Inside a scrubber robot, a waste-water tank stands above the battery. The part between them also holds the upper ends of three lift motors. In mm; x left from the centreline, y rear from mid-length, z from the floor.

- Tank underside z 500; it covers x −206 to −18. Tank and water: 240 N.
- Walls at y −174 and 296; the rear one is open from x −30 to 30, for a suction hose. M4 screws come through them at z 476: front x −185, −70, 0; rear x −185, −160, −50.
- Three 28 mm spring housings pass up at x 0, y −137.4, 95.4 and 269. Each has two M4 screws from below, 18.5 to each side. One motor can pull down 750 N.
- The battery top is at z 477; it slides out toward −x.
- Another tank begins at x 33; its two straps, 1.5 mm thick, lie on that face at y −90 and 205.
- Tank outlets: one 32 mm across at (−76, 205), which gets a 40 mm opening; an elbow 44 mm across at (−160, 160), which turns toward −x under the sheet.
- Two 25 mm straps at x −18, y −5 and 125; an 18 mm cable bush at (−8, 170).
- 2,000 yearly.

The heavy pull acts at x 0, close to the free edge beside the other tank. That edge is therefore turned down to make a beam 39 mm deep.

Take 750 N at the middle housing: 750 × 269 × 201 / 470 = 86 N·m, plus 14 N·m from the tank. If the turned edge alone carries this, its 1014 mm³ sees about 99 MPa. S235 yields at 235, so 4 mm sheet is enough for this edge, and it also holds the M4 threads directly. The rear corner reaches 81 mm past its last screw; how far it bends is to be tested.

The opposite edge stays flat. A flange there would block the battery, which has 19 mm of room under the sheet.

Front and rear flanges stand against the walls and are tapped for their screws. The elbow gets a notch open to the side, and two slots take the straps. The strap at y 125 laps 3.5 mm over the notch's corner. This corner, and the edges that the straps turn round, are rounded by 1 mm before coating, or they would cut the webbing. The same goes for the lower edge of the turned edge: it has only 0.5 mm to the other tank's straps, which a fold 1° too open uses up. Laser cutting makes the openings in the flat blank, and folding follows. The three M4 holes at x 18.5 end only 3 mm from the turned edge's bend, which would pull them out of shape, so they are drilled after folding. Then all twelve threads are tapped, and plugged for powder coating.

The model, in build123d:

```python
"""Shelf. It carries the waste tank and the upper ends of the three actuators."""

import collections
import math
from build123d import *

HOSE_Y = 160
BASE_T = 8
PLATE = 4
FRONT_WALL_Y = -178
REAR_WALL_Y = 300
BAY_FRONT, BAY_BACK = FRONT_WALL_Y + PLATE, REAR_WALL_Y - PLATE
SHELF_Z = 496
SHELF_T = 4
SHELF_SCREW_Z = 476
SHELF_X = (-206, 31)
SHELF_BEAM = 35
LINK_L = 100
LINK_DROP = 22.5
LONG_LINK_L = 130  # the rear lift's links
TOWER_TOP = 207
CLEVIS_PIN = 25
ACTUATOR_L = 195
LIFT_UP = 45
SWEEPER_UP = 25  # the front lift's rise
FLOAT_TRAVEL = 40
FLOAT_FOOT = TOWER_TOP + 2 * CLEVIS_PIN + ACTUATOR_L  # height at which the springs in the housings stand
POT_D, POT_PCD, POT_Z = (12, 23, 28, 45), 37, FLOAT_FOOT + FLOAT_TRAVEL  # bush seat, bore, outside, flange
Lift = collections.namedtuple("Lift", "hanger_y way link raised press up floats")
LIFTS = {"sweeper": Lift(-40, -1, LINK_L, 12, 0, SWEEPER_UP, SWEEPER_UP), "deck": Lift(-2, 1, LINK_L, 12, 14, LIFT_UP, FLOAT_TRAVEL),
         "squeegee": Lift(141, 1, LONG_LINK_L, 0, 14, LIFT_UP, FLOAT_TRAVEL)}
TOWER_Y = {name: lift.hanger_y + lift.way * math.sqrt(lift.link**2 - LINK_DROP**2) for name, lift in LIFTS.items()}
STRAP_W = 25
STRAPS_Y = {"clean": (-90, 205), "waste": (-5, 125)}
STRAP_ROUND = 1  # on the edges that straps touch, which would cut the webbing
WASTE_X = (-206, -18)
RINSE_AT = (170, 800)
DRAIN_AT = (-160, HOSE_Y)
DUMP_AT = (-76, 205)
RINSE_REACH = 10
GROMMETS = {"Large grommet": (40, PLATE), "Small grommet": (18, PLATE), "Base grommet": (36, BASE_T)}  # hole, sheet
SHELF_HOLE = (WASTE_X[1] + RINSE_REACH, RINSE_AT[0])
UP, DOWN, TO_NOSE, TO_TAIL = Vector(0, 0, 1), Vector(0, 0, -1), Vector(0, -1, 0), Vector(0, 1, 0)
CUT = Mode.SUBTRACT


def front_plane(y):
    """Sketch in x, z; the normal points to the nose."""
    return Plane.XZ.offset(-y)


def side_plane(x):
    """Sketch in y, z; the normal points to +x."""
    return Plane.YZ.offset(x)


def level(z):
    return Plane.XY.offset(z)


def outline(corners, grow=0.0):
    """A sketch through corners (u, v) or (u, v, radius), with its sides moved outward by grow."""
    points = [Vector(*c[:2]) for c in corners]
    turn = math.copysign(1, sum(a.cross(b).Z for a, b in zip(points, points[1:] + points[:1])))
    runs = []
    for k, corner in enumerate(corners):
        come, go = (points[k] - points[k - 1]).normalized(), (points[(k + 1) % len(points)] - points[k]).normalized()
        outward = (come + go).cross(Vector(0, 0, turn)) / (1 + come.dot(go))
        at, angle = points[k] + outward * grow, math.radians(come.get_angle(go))
        radius = corner[2] + grow * math.copysign(1, come.cross(go).Z * turn) if len(corner) > 2 and corner[2] else 0
        if radius <= 0:
            runs.append([at])
            continue
        reach = radius * math.tan(angle / 2)
        runs.append([at - come * reach, at + (go - come).normalized() * (radius / math.cos(angle / 2) - radius), at + go * reach])
    edges = []
    for run, after in zip(runs, runs[1:] + runs[:1]):
        edges += [Edge.make_three_point_arc(*run)] if len(run) > 1 else []
        edges += [Edge.make_line(run[-1], after[0])] if (after[0] - run[-1]).length > 1e-6 else []
    face = Face(Wire(edges))
    return face if face.normal_at().Z > 0 else -face


def rounded(u0, u1, v0, v1, radius=0):
    return [(u0, v0, radius), (u1, v0, radius), (u1, v1, radius), (u0, v1, radius)]


def centred(u, v, size, radius):
    return rounded(u - size[0] / 2, u + size[0] / 2, v - size[1] / 2, v + size[1] / 2, radius)


def prism(plane, corners, depth, grow=0.0):
    return Solid.extrude(plane * outline(corners, grow), plane.z_dir * depth)


def rod(at, way, d, length, slope=0.0):
    """A cylinder or a cone that starts at a point."""
    plane = Plane(at, z_dir=way)
    return Solid.make_cone(d / 2, d / 2 + slope * length, length, plane) if slope else Solid.make_cylinder(d / 2, length, plane)


def folded(path, t, radius=None):
    """Corners of a sheet's section that lies to the left of the path, with one inside radius at all bends."""
    points, inside, near, far = [Vector(p) for p in path], radius or t, [], []
    ways = [(b - a).normalized() for a, b in zip(points, points[1:])]
    for point, come, go in zip(points, [ways[0], *ways], [*ways, ways[-1]]):
        turn, across = come.cross(go).Z, point + UP.cross(come + go) * (t / (1 + come.dot(go)))
        radii = (0, 0) if abs(turn) < 1e-9 else (inside + t, inside) if turn > 0 else (inside, inside + t)
        near.append((point.X, point.Y, radii[0]))
        far.append((across.X, across.Y, radii[1]))
    return near + far[::-1]


def round_about(radius, count, z=0.0, start=0.0):
    return [(radius * math.cos(a), radius * math.sin(a), z) for a in (math.radians(start + 360 * k / count) for k in range(count))]


Screws = collections.namedtuple("Screws", "kind d length seats way")


def shifted(screws, at):
    return screws._replace(seats=[(at * Pos(seat)).position for seat in screws.seats], way=(Rot(at.orientation) * Pos(screws.way)).position)


def tapped(*sets):
    """Threads right through a sheet."""
    return [rod(seat, -s.way, s.d, s.length + 3) for s in sets for seat in s.seats]


FRONT_SHELF_SCREWS = Screws("Button", 4, 10, [(x, FRONT_WALL_Y, SHELF_SCREW_Z) for x in (-185, -70, 0)], TO_NOSE)
REAR_SHELF_SCREWS = Screws("Button", 4, 10, [(x, REAR_WALL_Y, SHELF_SCREW_Z) for x in (-185, -160, -50)], TO_TAIL)
POT_SCREWS = Screws("Button", 4, 8, round_about(POT_PCD / 2, 2), DOWN)
POT_PLACES = {name: Pos(0, y, POT_Z) for name, y in TOWER_Y.items()}


def strap_slots(tank, sides, width):
    """Beside a tank's long sides; each side is its x and the way that it faces."""
    return [centred(x + way * width / 2, y, (width, STRAP_W + 5), 2) for x, way in sides for y in STRAPS_Y[tank]]


(x0, x1), top, zone, lip = SHELF_X, SHELF_Z + SHELF_T, 2 * SHELF_T + 1, SHELF_SCREW_Z - 9
with BuildPart() as shelf:
    extrude(level(SHELF_Z) * outline(rounded(x0, x1 - zone, BAY_FRONT + zone, BAY_BACK - zone)), amount=SHELF_T)
    add(prism(side_plane(x0 + 6), folded([(BAY_FRONT + 20, top), (BAY_FRONT, top), (BAY_FRONT, lip)], SHELF_T), 215))
    add(prism(side_plane(x0 + 6), folded([(BAY_BACK, lip), (BAY_BACK, top), (BAY_BACK - 20, top)], SHELF_T), 160))
    add(prism(front_plane(274), folded([(x1, SHELF_Z - SHELF_BEAM), (x1, top), (x1 - 20, top)], SHELF_T), 432))
    with BuildSketch(level(SHELF_Z)):
        for points, d in (([(0, y) for y in TOWER_Y.values()], POT_D[2] + 0.3), ([DUMP_AT], 40), ([SHELF_HOLE], GROMMETS["Small grommet"][0])):
            with Locations(*points):
                Circle(d / 2)
        with Locations((x0, DRAIN_AT[1])):
            RectangleRounded(2 * (DRAIN_AT[0] + 26 - x0), 52, 16)
        add([outline(slot) for slot in strap_slots("waste", [(WASTE_X[1], 1)], 6)])
    extrude(amount=SHELF_T, mode=CUT)
    add(tapped(FRONT_SHELF_SCREWS, REAR_SHELF_SCREWS, *(shifted(POT_SCREWS, at) for at in POT_PLACES.values())), mode=CUT)
    # A point on each edge that a strap touches; the last two edges meet at the notch's corner
    touched = [(x0, STRAPS_Y["waste"][0], SHELF_Z), *((WASTE_X[1], y, SHELF_Z) for y in STRAPS_Y["waste"]), (x1, 0, SHELF_Z - SHELF_BEAM),
               (x0, DRAIN_AT[1] - 26, SHELF_Z + SHELF_T / 2), (DRAIN_AT[0], DRAIN_AT[1] - 26, SHELF_Z)]
    fillet([edge for edge in shelf.edges() if any(edge.distance_to(Vector(*at)) < 0.01 for at in touched)], STRAP_ROUND)

result = shelf.part
```
